The hard left half of a toy puppy's head, under glued plush. It meets its right half in the middle plane. Yearly need: 60,000.

Positions are from the nod pin's axis in that plane:
- A steel bracket, 1.5 mm thick, carries the head. Its outer face is 6 mm left, with 5.1 mm holes at 15 ahead, 29 up and at 29 ahead, 35 up.
- Plush is 3 mm thick. Over it the whole head is 84 mm wide, its muzzle 61 mm.
- Eye, on the fur: 64 ahead, 27 up, 12.5 left. Nose, on the fur: 102 ahead, 3.5 down, in the middle plane. Both have 3 mm stems. The eye's is locked by a washer behind the shell's wall; the nose's is locked by one in the back of the plush, and glued into the shell.
- The neck, a ball of 29 mm radius about a point 3 mm under the pin, enters from below. The collar's plane is square to an axis that leans 47° forward from 3 mm under the pin, and lies 12 mm along it.
- Loads: 20 N down on the nose; 90 N pull on eye or nose.

A hollow half head with deep supports inside calls for injection moulding. HIPS takes glue well, for the seam and the plush. The wall is 1.2 mm.

Two bosses run from the wall to the bracket. Each is 7 mm across there and ends in a 5 mm peg for its hole. The nose load turns the head about the pegs, which are 15.2 mm apart: 20 x 80 / 15.2 = 105 N, or about 53 N a peg with both halves sharing. The load itself adds 5 N a peg, so the front ones take about 58 N.

Bosses this long would lean, so a rib across each one spreads to the wall, and a web joins the two. The ribs are 0.9 mm at their edge, with 0.6 mm radii at their roots. The bosses are cored from outside, where plush hides the holes, so no thick lumps sink.

At the nose a pad adds 1.6 mm to the wall. The stem holes are 3.2 mm; the nose's is shared with the other half. The eye's lies about 77° off the mould's pull, so it needs a sliding core. The lower rim is sloped 3.5° so that the mould can shut on it.

CAD program (CadQuery, mm):

```python
"""Left head shell, in the head's frame: the origin is where the leaning axis meets the collar's plane, not the nod pin.

Z runs up that axis, -X forward and down, and -Y to the left.
"""

import math
import cadquery as cq


def sin(angle):
    return math.sin(math.radians(angle))


def cos(angle):
    return math.cos(math.radians(angle))


def tan(angle):
    return math.tan(math.radians(angle))


def heading(x, y):
    return math.degrees(math.atan2(y, x))


def polar(length, angle):
    return cq.Vector(length * cos(angle), length * sin(angle), 0)


PILE = 3  # plush, with its pile
NECK_Z = 55
NOSE_AIM = (-69, 0, 61.5)
HEAD = (  # x, z, length, width, height, tilt, fullness
    (3, 29, 36, 42, 41.5, 30, 2.2),  # skull
    (-46, 39, 33, 30.5, 24.5, 45, 2.6),  # muzzle
    (-16, 18, 23, 37, 18, 0, 2),  # cheeks
    (0, -2, 30, 30, 14, 0, 2),  # throat
)
HEAD_MIDDLE = cq.Vector(-20, 0, 26)
HEAD_BLEND = 12
HEAD_TIP = 0.02  # the flat at each pole, as a share of the rib next to it; the neck and the nose's stem cut both away
HEAD_WALL = 1.2
COLLAR_TILT, COLLAR_RISE = 47, 12  # the head's frame on the neck ball
HEAD_BOSSES = ((-15, 29), (-29, 35))  # from the nod pin
BOSS_D, BOSS_PEG, NOSE_PAD = 7, 5, 1.6
BOSS_L, BOSS_DRAFT = 40, 0.5  # they run out through the wall
RIB_T, RIB_SLOPE, RIB_ROOT_R = 0.9, 50, 0.6  # the bosses' ribs: their edge, their slope off a boss, and the radius at their roots
RIB_START, WEB_START = 2, 12  # from the bracket: the ribs across each boss, and the web through both
DRAFT, SHUT_OFF = 1, 3.5
EYE_AIM = (-21.5, 12.5, 55)
NOSE_W = 16
NOSE_H = 11.5
STEM_HOLE = 3.2
NOD_Z = 58
BRACKET_Y = 6


def inside(x, y, z):
    """Above 1 inside the head's form, under 1 outside it."""
    total = 0
    for mx, mz, length, width, height, tilt, fullness in HEAD:
        c, s = cos(tilt), sin(tilt)
        along, up = (x - mx) * c - (z - mz) * s, (x - mx) * s + (z - mz) * c
        size = abs(along / length) ** fullness + abs(y / width) ** fullness + abs(up / height) ** fullness
        total += (size + 1e-9) ** (-HEAD_BLEND / fullness)
    return total


def skin_point(start, way):
    """Where a line from inside the form leaves it, and the outward normal there."""
    start, way = start.toTuple(), way.normalized().toTuple()
    near, far = 0, 120
    while far - near > 1e-6:
        half = (near + far) / 2
        if inside(*(p + half * w for p, w in zip(start, way))) > 1:
            near = half
        else:
            far = half
    x, y, z = (p + near * w for p, w in zip(start, way))
    slope = [
        inside(x - i, y - j, z - k) - inside(x + i, y + j, z + k)
        for i, j, k in ((0.01, 0, 0), (0, 0.01, 0), (0, 0, 0.01))
    ]
    return cq.Vector(x, y, z), cq.Vector(*slope).normalized()


def skin_ribs(ribs=64, spots=40):
    """Ribs of points and normals over the form's right half, from pole to pole."""
    long, wide, high = (
        (skin_point(HEAD_MIDDLE, way)[0] - skin_point(HEAD_MIDDLE, way * -1)[0]).Length
        for way in (cq.Vector(1, 0, 0), cq.Vector(0, 1, 0), cq.Vector(0, 0, 1))
    )
    pole = heading((NOSE_AIM[0] - HEAD_MIDDLE.x) / long, (NOSE_AIM[2] - HEAD_MIDDLE.z) / high)

    def spot(along, over):
        flat = polar(cos(along), pole) + polar(sin(along) * cos(over), pole + 90)
        return skin_point(HEAD_MIDDLE, cq.Vector(long * flat.x, wide * sin(along) * sin(over), high * flat.y))

    return [[spot(180 * k / ribs, 180 * n / spots) for n in range(spots + 1)] for k in range(ribs + 1)]


def tip(pole, normal, rib):
    """A tiny flat rib around a pole, shaped like the rib next to it."""
    offsets = [(point - pole) * HEAD_TIP for point in rib]
    return [pole + offset - normal * offset.dot(normal) for offset in offsets]


def rib_wire(rib):
    tangents = [
        cq.Vector(0, (rib[1] - rib[0]).Length, 0),
        cq.Vector(0, -(rib[-2] - rib[-1]).Length, 0),
    ]
    spline = cq.Edge.makeSpline(
        rib, tangents=tangents, parameters=[float(n) for n in range(len(rib))], scale=False
    )
    return cq.Wire.assembleEdges([spline])


def skin(depth, side):
    """The surface that lies depth under the head's skin, on its right (side 1) or its left half (-1)."""
    spots = skin_ribs()
    ribs = [[point - normal * depth for point, normal in rib] for rib in spots]
    ribs[0] = tip(ribs[0][0], spots[0][0][1], ribs[1])
    ribs[-1] = tip(ribs[-1][0], spots[-1][0][1], ribs[-2])
    face = cq.Solid.makeLoft([rib_wire(rib) for rib in ribs]).Faces()[0]
    return face.mirror("XZ") if side < 0 else face


def half_form(depth, side):
    """The skin, closed at the middle plane and at its tips."""
    face = skin(depth, side)
    rim = [edge for edge in face.Edges() if abs(edge.positionAt(0.5).y) < 0.01]
    tips = [edge for edge in face.Edges() if abs(edge.positionAt(0.5).y) >= 0.01]
    chords = [cq.Edge.makeLine(edge.startPoint(), edge.endPoint()) for edge in tips]
    middle = cq.Face.makeFromWires(cq.Wire.assembleEdges(rim + chords))
    caps = [cq.Face.makeFromWires(cq.Wire.assembleEdges([edge, chord])) for edge, chord in zip(tips, chords)]
    return cq.Solid.makeSolid(cq.Shell.makeShell([face, middle, *caps]))


# the head's frame, from the nod pin
ON_NECK = (
    cq.Location((0, 0, NECK_Z - NOD_Z))
    * cq.Location((0, 0, 0), (0, 1, 0), -COLLAR_TILT)
    * cq.Location((0, 0, COLLAR_RISE))
)


def from_pin(x, y, z):
    return cq.Vector(*(ON_NECK.inverse * cq.Location((x, y, z))).toTuple()[0])


def seat(aim):
    """On the head's fur, toward that point: Z outward, X across the face."""
    start = HEAD_MIDDLE + cq.Vector(0, aim[1], 0)
    point, normal = skin_point(start, cq.Vector(*aim) - start)
    return cq.Plane(point, cq.Vector(0, 1, 0) - normal * normal.y, normal)


def eye_seat(side):
    return seat((EYE_AIM[0], side * EYE_AIM[1], EYE_AIM[2]))


def boss_rib(plane, start, length):
    """A rib that begins that far from the bracket with an edge of this length, and spreads both ways toward the wall."""
    deep = BOSS_L - start
    return (
        cq.Workplane(plane)
        .workplane(offset=start)
        .rect(length, RIB_T)
        .workplane(offset=deep)
        .rect(length + 2 * deep * tan(RIB_SLOPE), RIB_T + 2 * deep * tan(BOSS_DRAFT))
        .loft()
    )


def head_bosses(side):
    """Two tubes from the wall to the bracket, each ending in a peg, the ribs that tie them to the wall and to each other, and a pad for the stem of the nose; and the tubes' bores."""
    rear, front = spots = [from_pin(x, side * BRACKET_Y, z) for x, z in HEAD_BOSSES]
    along, out = front - rear, cq.Vector(0, side, 0)
    tubes = boss_rib(cq.Plane(rear + along * 0.5, along, out), WEB_START, along.Length + BOSS_PEG)
    for spot in spots:
        boss = cq.Solid.makeCone(BOSS_D / 2, BOSS_D / 2 + BOSS_L * tan(BOSS_DRAFT), BOSS_L, spot, out)
        peg = cq.Solid.makeCone(BOSS_PEG / 2, BOSS_PEG / 2 - 0.15, 2.5, spot, out * -1)
        rib = boss_rib(cq.Plane(spot, along.cross(out), out), RIB_START, BOSS_PEG)
        tubes = tubes.union(boss).union(peg).union(rib)
    on_nose = (
        cq.Location(seat(NOSE_AIM))
        * cq.Location((0, 0, -PILE - HEAD_WALL - NOSE_PAD))
        * cq.Location((0, 0, 0), (0, 1, 0), side * DRAFT)
    )
    pad = cq.Workplane().box(2 * NOSE_W, 2 * NOSE_W, NOSE_H, centered=(True, True, False))
    tubes = tubes.union(cq.Workplane(obj=pad.val().moved(on_nose)))
    bores = [
        cq.Solid.makeCone(
            BOSS_D / 2 - 1.2, BOSS_D / 2 - 0.75, 45, from_pin(x, side * (BRACKET_Y + 1.2), z), out
        )
        for x, z in HEAD_BOSSES
    ]
    return tubes, bores


def neck_opening(side):
    """All that lies under the shell's lower rim, which has draft."""
    return (
        cq.Workplane()
        .box(400, 400, 100, centered=(True, True, False))
        .translate((0, 0, -100))
        .rotate((0, 0, 0), (1, 0, 0), side * SHUT_OFF)
        .translate((0, 0, 0.5))
    )


def stem_hole(plane):
    return (
        cq.Workplane(plane)
        .workplane(offset=-PILE - HEAD_WALL - NOSE_PAD - 1)
        .circle(STEM_HOLE / 2)
        .extrude(HEAD_WALL + NOSE_PAD + 2)
    )


def among(edge, edges):
    return any(edge.isSame(other) for other in edges)


def head_hollow(side, tubes):
    """The room inside a head shell, rounded where the ribs and bosses meet each other and the wall."""
    hollow = cq.Workplane(obj=half_form(PILE + HEAD_WALL, side)).cut(tubes)
    wall = max(hollow.faces().vals(), key=lambda face: face.Area())
    roots = [edge for wire in wall.innerWires() for edge in wire.Edges()]
    ribs = [edge for face in hollow.faces("%BSPLINE").vals() for edge in face.Edges()]
    bosses = [edge for face in hollow.faces("%CONE").vals() for edge in face.Edges()]
    edges = [
        edge
        for edge in hollow.edges().vals()
        if among(edge, roots) or among(edge, ribs) and among(edge, bosses)
    ]
    return hollow.newObject(edges).fillet(RIB_ROOT_R)


side = -1

tubes, bores = head_bosses(side)
shell = (
    cq.Workplane(obj=half_form(PILE, side))
    .cut(head_hollow(side, tubes))
    .cut(neck_opening(side))
)
for bore in bores:
    shell = shell.cut(bore)

result = shell.cut(stem_hole(eye_seat(side))).cut(stem_hole(seat(NOSE_AIM)))
```
